We need the floor of a mobile robot's cabinet. It is fitted out on the bench, then set flat on the robot's deck. 20 a year.

Positions are x/y from the robot's middle, in mm.
- Deck below: M6 threads at ±150/−290, ±150/200 and ±222/−148. Along its sides the deck ends at ±232.
- Corner posts: M5 threads at ±244.5/−263 and ±244.5/203. The posts' outline is ±257.5 by −276 to 216, and 3 mm panels stand outside it.
- Battery hoop: M4 threads at ±194/−215 and ±194/−155. Two battery posts: M4 at ±95/−97.2. Batteries weigh 36 kg.
- Arm controller, 14 kg: feet with M6 clearance holes at ±246.5/−50 and ±246.5/136, screwed down from above.
- Cable grommet: 70 × 24, 10 mm corners, at 0/−88.
- An M4 earth screw at 230/−130.

Parts are screwed on from below before the plate goes down on the deck, so every head underneath must be flush. The M6 screws into the deck are countersunk as well, from above.

An M6 countersink is 3.4 mm deep. That rules out 3.04 mm sheet; the next stock, 4.76 mm 6061, takes it. It is laser-cut, drilled in a jig and anodised. Anodising insulates, and the earth screw bonds a cabinet with 230 V in it: before the plate is anodised, a 12 mm spot round that hole is masked on top, so that the earth lug, 8 mm across, bears on bare metal.

The controller's feet get M6 threads in the plate itself, which saves loose nuts underneath. They stand 14.5 mm beyond the deck's edge, but each carries only 14 × 9.81 / 4 = 34 N.

The outline is 521 × 529 mm with 38 mm corners. At the sides it ends level with the panels' outer faces, so their lower edges stand over it. In front it runs 27 mm past the posts, which puts the two front deck screws outside the cabinet, where a key reaches them with the panels on.

The part in build123d (millimetres):

```python
"""Cabinet base. x and y run from the robot's middle, z from the ground under its wheels."""

import math
from functools import cache
from build123d import *

UP = (0, 0, 1)
DOWN = (0, 0, -1)
LEFT = (-1, 0, 0)
RIGHT = (1, 0, 0)
BOTH = (-1, 1)
LEAD_IN = 0.5
CLEARANCE = {3: 3.4, 4: 4.5, 5: 5.5, 6: 6.6, 8: 9}
SUNK_HEAD = 2.24  # ISO 10642, times the thread
PLATE = 4.76
THICK = 7.94
HEAD_TOP = 340
DECK_TOP = HEAD_TOP + THICK
BATTERY = (166, 125, 175)
RISER_Y, RISER = -88, (70, 24, 10)  # the cable way into the cabinet
CAB_X = 257.5
CAB_FRONT = -276
CAB_REAR = 216
CAB_Y, CAB_HALF = (CAB_FRONT + CAB_REAR) / 2, (CAB_REAR - CAB_FRONT) / 2
CAB_FLOOR = DECK_TOP + PLATE
LEDGE_X, LEDGE_FRONT, LEDGE_REAR, LEDGE_R = 260.5, -303, 226, 38
POST_SCREW = 13
CONTROLLER = (475, 268, 320)
CONTROLLER_Y = 43
STACK_Y = -185
STACK_POST = 9.525


def at(x, y, z, way=UP, across=None):
    """A place whose z axis points along way: out of the metal for a hole, toward the head for a screw."""
    return Location(Plane((x, y, z), x_dir=across or (UP if abs(way[0]) > 0.9 else RIGHT), z_dir=way))


def corner_frame(sx, sy):
    """At a corner of the cabinet, x and y pointing inward along its sides."""
    return Pos(sx * CAB_X, CAB_Y + sy * CAB_HALF) * Rot(0, 0, {(-1, -1): 0, (1, -1): 90, (1, 1): 180, (-1, 1): 270}[sx, sy])


CORNERS = [(sx, sy) for sy in BOTH for sx in BOTH]
CABINET_SCREWS = [at(s * x, y, CAB_FLOOR) for x, y in ((150, -290), (150, 200), (222, -148)) for s in BOTH]
CONTROLLER_SCREWS = [at(s * (CONTROLLER[0] / 2 + 9), CONTROLLER_Y + t * 93, CAB_FLOOR) for s, t in CORNERS]
STACK_SCREWS = [at(s * (BATTERY[2] + 19), STACK_Y + t * 30, CAB_FLOOR) for s, t in CORNERS]
STACK_POSTS = [(s * 95, STACK_Y + (BATTERY[0] + STACK_POST) / 2) for s in BOTH]
EARTH = at(230, -130, CAB_FLOOR, UP, LEFT)
POST_ENDS = [corner_frame(*c) * Pos(POST_SCREW, POST_SCREW) for c in CORNERS]


def half_section(points, lead_in=LEAD_IN):
    """A face in XZ through (r, z) points. Square outer corners get a lead-in; a third number gives a corner its own."""
    corners = [Vector(p[0], 0, p[1]) for p in points]
    turn = math.copysign(1, sum(a.cross(b).Y for a, b in zip(corners, corners[1:] + corners[:1])))
    outline = []
    for k, corner in enumerate(corners):
        back, on = corners[k - 1] - corner, corners[(k + 1) % len(corners)] - corner
        size = min(points[k][2] if len(points[k]) > 2 else lead_in, back.length / 3, on.length / 3)
        square = abs(back.dot(on)) < 1e-6 and on.cross(back).Y * turn > 0
        outline += [corner + back.normalized() * size, corner + on.normalized() * size] if square and size and corner.X else [corner]
    return Face(Wire.make_polygon(outline))


def stepped(*steps):
    """(r, z) points from (diameter, from, to) steps."""
    return [point for d, z0, z1 in steps for point in ((d / 2, z0), (d / 2, z1))]


def cut(places, wall):
    """Takes out, at each place, what a tool with this wall of (r, z) points leaves."""
    points = [(0, wall[0][1]), *wall] + [(0, wall[-1][1])] * bool(wall[-1][0])
    tool = Solid.revolve(half_section(points, 0), 360, Axis.Z)
    add([place * tool for place in places], mode=Mode.SUBTRACT)


def drilled(places, d, depth):
    cut(places, stepped((d, 0, -depth)))


def countersunk(places, m, depth, proud=0):
    """For an ISO 10642 head, flush with the place; proud is how far a curved face stands over it."""
    head, r = SUNK_HEAD * m / 2, CLEARANCE[m] / 2
    cut(places, [(head + proud, proud), (r, r - head), (r, -depth)])


def half(size):
    return -size, size


def patch(x, y, radius=0, mode=Mode.ADD):
    """A rectangle between pairs of coordinates, in a sketch."""
    with Locations((sum(x) / 2, sum(y) / 2)):
        if radius:
            RectangleRounded(abs(x[1] - x[0]), abs(y[1] - y[0]), radius, mode=mode)
        else:
            Rectangle(abs(x[1] - x[0]), abs(y[1] - y[0]), mode=mode)


def riser(z, depth):
    with BuildSketch(Plane.XY.offset(z)) as way:
        patch(half(RISER[0] / 2), (RISER_Y - RISER[1] / 2, RISER_Y + RISER[1] / 2), RISER[2])
    extrude(way.sketch, -depth, mode=Mode.SUBTRACT)


def post_screws():
    return [end * at(0, 0, DECK_TOP, DOWN) for end in POST_ENDS]


def hoop_screws():
    return [place * at(0, 0, -PLATE, DOWN) for place in STACK_SCREWS] + [at(x, y, DECK_TOP, DOWN) for x, y in STACK_POSTS]


@cache
def make_cabinet_base():
    with BuildPart() as part:
        with BuildSketch(Plane.XY.offset(DECK_TOP)):
            patch(half(LEDGE_X), (LEDGE_FRONT, LEDGE_REAR), LEDGE_R)
        extrude(amount=PLATE)
        riser(CAB_FLOOR, PLATE)
        countersunk(CABINET_SCREWS, 6, PLATE)
        countersunk(post_screws(), 5, PLATE)
        countersunk(hoop_screws(), 4, PLATE)
        drilled(CONTROLLER_SCREWS, 6, PLATE)
        drilled([EARTH], 4, PLATE)  # mask a 12 mm spot round it on top before anodising: the earth lug needs bare metal
    return part.part


result = make_cabinet_base()
```
